- Holds an idler wheel away from the side wall of a small tracked robot.
- Along the axle, measured from the wall's outer face: a 0.5 mm washer, then this part, then the inner ring of a ball bearing, whose face is at 8.7 mm.
- That ring is 5.7 mm outside; the bearing's outer ring and shield beyond it turn and must not be touched.
- Axle: M3 screw from the wheel's outside, through two bearings, a distance tube between their inner rings and a 3.2 mm wide slot in the wall, with a second washer and a lock nut inside the wall.
- The depot takes wheels off often; bearings and loose pieces should stay together when it does.
- Side load on the wheel: 11.8 N, 18.5 mm from the wall.
- 4,000 a year.

A plain sleeve would hold the distance, but the bearings would slide off the screw each time the wheel is removed. So the post is tapped M3 right through. It screws onto the axle like a nut and clamps the bearings, and the wheel comes off in one piece. Only the washer between post and wall is not held, and can slip off the screw's end. The depot should run the lock nut back onto the screw as soon as the wheel is off, which keeps both washers with it.

A thread needs something to grip while tightening, so I start from hexagon bar, 5 mm across flats. Free-cutting brass saws, faces and taps quickly. The length is 8.7 - 0.5 = 8.2 mm.

Across its corners the hexagon measures 5.8 mm, slightly more than the bearing's inner ring. Both ends are therefore turned down to a round face of 4.8 mm, which touches only the ring that stands still.

The side load makes 11.8 × 18.5 = 218 N mm at the wall. The screw alone could carry that at 163 MPa, and the clamped post stiffens it.

The part in CadQuery (millimetres):

```python
"""Idler post, along z from its washer end, which lies 0.5 mm off the wall's outer face. Values named X count from the robot's middle."""

import math
import cadquery as cq

SHEET = 2  # box, bottom plate and sprocket discs
SPACER_L = 14
TRACK_X = 66
INNER_DISC_X = TRACK_X - SPACER_L / 2 - SHEET
BOX_W = 95
WALL_X = BOX_W / 2
FLANGE_T = 0.6
BEARING_FLOAT = 0.2  # gap that the distance tube keeps between the inner bearing's flange and the wheel's disc
WASHER_T = 0.5  # one on each side of the wall's slot
IDLER_POST_AF, IDLER_POST_X = 5, WALL_X + WASHER_T
INNER_BEARING_X = INNER_DISC_X - FLANGE_T - BEARING_FLOAT
IDLER_POST_L = INNER_BEARING_X - IDLER_POST_X


def hexagon_bar(across_flats, length):
    """Along z, a flat toward y, the corners turned off at both ends."""
    corner_r = across_flats / math.sqrt(3)
    hexagon = cq.Workplane("XY").polygon(6, 2 * corner_r).extrude(length)
    return (
        cq.Workplane("XY")
        .circle(corner_r + 0.1)
        .extrude(length)
        .edges("%CIRCLE")
        .chamfer(corner_r + 0.1 - across_flats / 2 + 0.1)
        .intersect(hexagon)
    )


post = (
    hexagon_bar(IDLER_POST_AF, IDLER_POST_L)
    .faces(">Z")
    .workplane(origin=(0, 0, 0))
    .hole(3)  # M3 right through
)

result = post
```
